Links beside the cranks of a robot's claw keep its fingers parallel. Each finger has one above and one below.
- Datum: the pivot on the palm. The finger's pivot is 31 mm away, the same as on the crank.
- Both pivots are fixed bushes, 4.45 mm in diameter and 3.2 mm long, on which the link turns freely.
- With the claw closed, the crank's edge comes within 4.05 mm of the palm pivot's centre, in the same plane.
- The other finger's link has its palm pivot 10 mm away. When closed, the far pivots come within 8.9 mm of each other.
- Load: about 50 N along the link when the servo stalls on a gripped object.
- Play at the pivots shows up at the fingertips.
- 8,000 a year, black.

With 50 N along it and no bending to speak of, a flat bar with two eyes does the job. It is laser-cut from 3 mm 5052-H32, which leaves 0.1 mm of play at each face on the 3.2 mm bushes.

The crank's edge limits the eye. A radius of 3.8 mm passes it by 0.25 mm and leaves 1.55 mm of metal round the hole. Two closed links then still have 8.9 - 7.6 = 1.3 mm between their eyes. The bar between the eyes is 4 mm wide, blended into them with 2 mm radii.

Stress is no concern: 50 / (2 x 1.55 x 3) = 5.4 MPa beside the hole. What matters is the fit. A laser-cut hole is too rough to turn on, so both eyes are reamed to 4.5 mm in a jig that also fixes the 31 mm between them. Clearance on the bush is 0.05 mm. The link is tumbled to take off its burrs and anodised black.

The part in FreeCAD (millimetres):

```python
"""Guide link."""

import math

import FreeCAD as App
import Part
from FreeCAD import Vector

PLATE = 3
PIVOT_D = 4.5  # the reamed eyes of cranks and links
CRANK_L = 31
GUIDE_W, GUIDE_EYE_R = 4, 3.8
FILLET_R = 2
EYES = [(0, 0, PIVOT_D), (CRANK_L, 0, PIVOT_D)]


def circles(holes):
    return [Part.makeCylinder(d / 2, PLATE, Vector(x, y, 0)) for x, y, d in holes]


def neck(eye_x, sx, sy):
    """Start, middle and end of the fillet arc from an eye to the side of the bar."""
    dy = GUIDE_W / 2 + FILLET_R
    dx = math.sqrt((GUIDE_EYE_R + FILLET_R) ** 2 - dy**2)
    center = Vector(eye_x + sx * dx, sy * dy, 0)
    to_eye = Vector(-sx * dx, -sy * dy, 0).normalize()
    to_side = Vector(0, -sy, 0)
    to_middle = (to_eye + to_side).normalize()
    return [center + d * FILLET_R for d in (to_eye, to_middle, to_side)]


left_low = neck(0, 1, -1)
right_low = neck(CRANK_L, -1, -1)
right_high = neck(CRANK_L, -1, 1)
left_high = neck(0, 1, 1)

outline = [
    Part.Arc(left_low[0], left_low[1], left_low[2]),
    Part.LineSegment(left_low[2], right_low[2]),
    Part.Arc(right_low[2], right_low[1], right_low[0]),
    Part.Arc(right_low[0], Vector(CRANK_L + GUIDE_EYE_R, 0, 0), right_high[0]),
    Part.Arc(right_high[0], right_high[1], right_high[2]),
    Part.LineSegment(right_high[2], left_high[2]),
    Part.Arc(left_high[2], left_high[1], left_high[0]),
    Part.Arc(left_high[0], Vector(-GUIDE_EYE_R, 0, 0), left_low[0]),
]

link = Part.Face(Part.Wire([g.toShape() for g in outline])).extrude(Vector(0, 0, PLATE))
link = link.cut(circles(EYES))

result = link
Part.show(result)
```
